Children from 12 months post this loose, bridge-shaped block through a matching opening in the 12 mm side of a sorting box. With the middle of the opening's foot as datum, the opening is 66 mm wide and 36 high, less a half-round tongue of 13 mm radius that rises from the datum, and its corners are rounded to R3. The block must slide in without hanging on the tongue by one leg, stand up to 100 N pressed sideways on a leg, survive chewing and falls, and stay out of a small parts gauge of 31.7 mm bore; the yearly need is 20,000.

If the block's arch followed the tongue closely, a slight tilt would hook one leg over it. So the arch is R20 about the same datum, 7 mm clear of the tongue, and the outer sides do the guiding with 1.4 mm of play each. The block is 63.2 mm wide and 33.2 high.

The wide arch leaves legs about 11.6 mm wide at the foot and a crown 14.6 mm thick. With 100 N pressing the legs together, the crown bends by 100 × 25.9 ÷ (33 × 14.6²/6) = 2.2 MPa, which beech can bear even across its grain.

At 33 mm long, the block exceeds the gauge's bore in its length as well as in its width and height.

It is routed from beech board, its ends are rounded to R0.8, and it is painted. One weakness remains: a poke above the middle can still cock the block and lock it if the paint is sticky.

CAD program (FreeCAD, mm):

```python
"""Bridge block, its length along Z. The origin lies 18 mm above the middle of the opening's foot, at mid-height of block and opening."""

import FreeCAD as App
import Part
from FreeCAD import Vector

corner_r = 3                                # one radius for the corners of all openings
bridge_w = 66
bridge_h = 36
block_l = 33                                # too long to slip through an opening sideways
block_r = 0.8                               # the ends, as the sanding drum rounds them
block_play = 1.4                            # a side in its own opening, so that it tips in without wedging
block_arch_r = 20                           # clear of the opening's arch, so that the bridge can't cock on one leg

arch = Part.makeCylinder(block_arch_r, block_l, Vector(0, -bridge_h / 2, 0))

block_w = bridge_w - 2 * block_play
block_h = bridge_h - 2 * block_play
block = Part.makeBox(block_w, block_h, block_l, Vector(-block_w / 2, -block_h / 2, 0)).cut(arch)

long_edges = [e for e in block.Edges if abs(e.Vertexes[0].Z - e.Vertexes[-1].Z) > 1]
block = block.makeFillet(corner_r - block_play, long_edges)

end_edges = [e for e in block.Edges if abs(e.Vertexes[0].Z - e.Vertexes[-1].Z) < 1]
result = block.makeFillet(block_r, end_edges)

Part.show(result)
```
